- The surface on which the underside of a wrapped tray is pressed, to weld the film's overlap.
- Datum: the middle of the piece's underside.
- Beneath it, pressed flat against it: a mica heater, 370 x 108 x 1.5 mm, 250 W.
- Six M4 x 20 aluminium studs, welded to its underside, hold it from below, at -160, 0 and 160 mm across and 40 mm before and behind the middle. They can slide as it grows.
- It is earthed through an aluminium boss, 8 mm across, 12 mm long and tapped M4, that is welded to its underside 52 mm to the operator's right of the middle and 9 mm behind it.
- A sheet-metal deck lies 10.5 mm below the datum, with 470 x 133 mm of room above it. The foot of the control panel covers the deck's rear 5.5 mm and stands 1.2 mm high there.
- The tray needs at least 340 x 100 mm of flat, unbroken surface.
- Works at 100 to 160 °C; 200 °C if turned fully up.
- A hand presses a tray on it with 50 N.
- Film must not stick, and liquid from trays must not reach the heater.
- 2,000 a year.

Even heat and a quick start ask for thin aluminium. I take 1.5 mm of 3003-H14, a grade that folds without cracking. Under 50 N, a strip as wide as the 80 mm between the fastener rows, spanning 160 mm, sees 2,000 / 30 = 67 MPa. The metal yields at about 145 as bought, but baking the PTFE at about 400 °C anneals it, to about 40 cold and 30 at 200 °C. Such a strip alone would bend for good; the skirts save it. With them, the whole section, 123 mm wide, has a modulus of 87 mm³ at their lower edges and sees 2,000 / 87 = 23 MPa. From skirt to skirt, 160 mm of plate spanning 120 mm sees 1,500 / 60 = 25 MPa, as the tray spreads the load along it. Both hold, with little to spare at 200 °C.

The top is 385 × 123 mm and has no holes. Within the bends, 379 × 117 mm is flat.

All four edges fold down 10 mm, round the heater with 6 mm to spare on each side, and end 2 mm above the deck, the rear one 0.8 mm above the panel's foot. Liquid then drips off outside the heater. Folded corners would leave gaps, so the long skirts run on past the bends and narrow the lower 6 mm of each corner to a 2 mm slit.

It is laser cut and folded, with no tool to pay for. Then it is PTFE coated on the outside; the underside stays bare to take heat from the mica, and the studs and the earth boss, which the model leaves out, are welded to it by capacitor discharge.

The model, in CadQuery:

```python
"""Hot plate. The origin is the middle of its top, 1.5 mm above the datum."""

import cadquery as cq

PLATE = (385, 123)
PLATE_T = 1.5  # sheet; it is bent at an inside radius of PLATE_T
PLATE_SKIRT = 10
SIDES = (-1, 1)  # rear and front


def channel(plane, width, depth, length, t=PLATE_T):
    """An upturned channel with its top at 0."""
    y = width / 2
    return (
        cq.Workplane(plane)
        .moveTo(-y, -depth)
        .vLineTo(-2 * t)
        .tangentArcPoint((2 * t, 2 * t))
        .hLineTo(y - 2 * t)
        .tangentArcPoint((2 * t, -2 * t))
        .vLineTo(-depth)
        .hLine(-t)
        .vLineTo(-2 * t)
        .tangentArcPoint((-t, t))
        .hLineTo(2 * t - y)
        .tangentArcPoint((-t, -t))
        .vLineTo(-depth)
        .close()
        .extrude(length / 2, both=True)
    )


t, (length, width) = PLATE_T, PLATE

skirts = (
    cq.Workplane("XY", origin=(0, 0, -PLATE_SKIRT))
    .pushPoints([(0, s * (width - t) / 2) for s in SIDES])
    .box(length, t, PLATE_SKIRT - 2 * t - 1, centered=(True, True, False))
)

plate = (
    channel("YZ", width, PLATE_SKIRT, length - 4 * t)
    .union(channel("XZ", length, PLATE_SKIRT, width - 4 * t - 1))
    .union(skirts)
)

result = plate
```
